When a carriage's encoder is set, a fitter gauges the distance from the bed's end to the carriage deck. This part is the fixed point that he gauges from.

- It screws to the inner face of the bed's end plate, on two M6 threads, one 25 mm above the other. Their midpoint is the datum.
- The deck's edge faces it, from 0 to 25 mm above the datum.
- A buffer 70 mm across stands 95 mm outward of the datum. The gauging spot must lie at least 80 mm the other way, toward the bed's middle, to leave room for a hand.
- The tip must show over the deck: at least 50 mm above the datum.
- With its screw heads it must stay within 20 mm of the end plate, as the deck comes close when the buffers give.
- No load but the gauge's touch. 200 a year.

A flat piece does everything here. I cut it by laser from 6 mm S235, stiff enough for a gauge and, with M6 heads on top, 12 mm deep in all.

Its outline is a band 22 mm wide with two bends. A short stem takes both screws. An arm then runs toward the bed's middle, out to 110 mm from the datum and clear of the buffer. Its end turns up to 58 mm, which is 33 mm above the deck's top, so the fitter sees it from above. The arm lies 11 to 33 mm above the datum, so 14 mm of its height faces the deck's edge, and the gauge fits between two flat steel faces.

Two plain 6.6 mm holes hold it. There is no adjustment: the distance is read and entered, so the mark only has to stay put.

CAD program (CadQuery, mm):

```python
"""Zero mark. A finger from which the carriage's place is gauged when its encoder is set.

Drawn lying flat, with the datum at x = y = 0: x runs toward the bed's middle, y is up on the bed, and z is the thickness.
"""

import cadquery as cq

M6_CLEAR = 6.6
MARK_SCREWS = 25
MARK_T = 6
MARK_L = 110
MARK_H = 58
MARK_W = 22

half = MARK_W / 2

mark = (
    cq.Workplane("XY")
    .polyline([
        (half, -MARK_SCREWS),
        (half, MARK_W - half),
        (MARK_L, MARK_W - half),
        (MARK_L, MARK_H),
        (MARK_L - MARK_W, MARK_H),
        (MARK_L - MARK_W, MARK_W + half),
        (-half, MARK_W + half),
        (-half, -MARK_SCREWS),
    ])
    .close()
    .extrude(MARK_T)
)

mark = (
    mark.faces(">Z")
    .workplane(origin=(0, 0, MARK_T))
    .rarray(1, MARK_SCREWS, 1, 2)
    .hole(M6_CLEAR)
)

result = mark
```
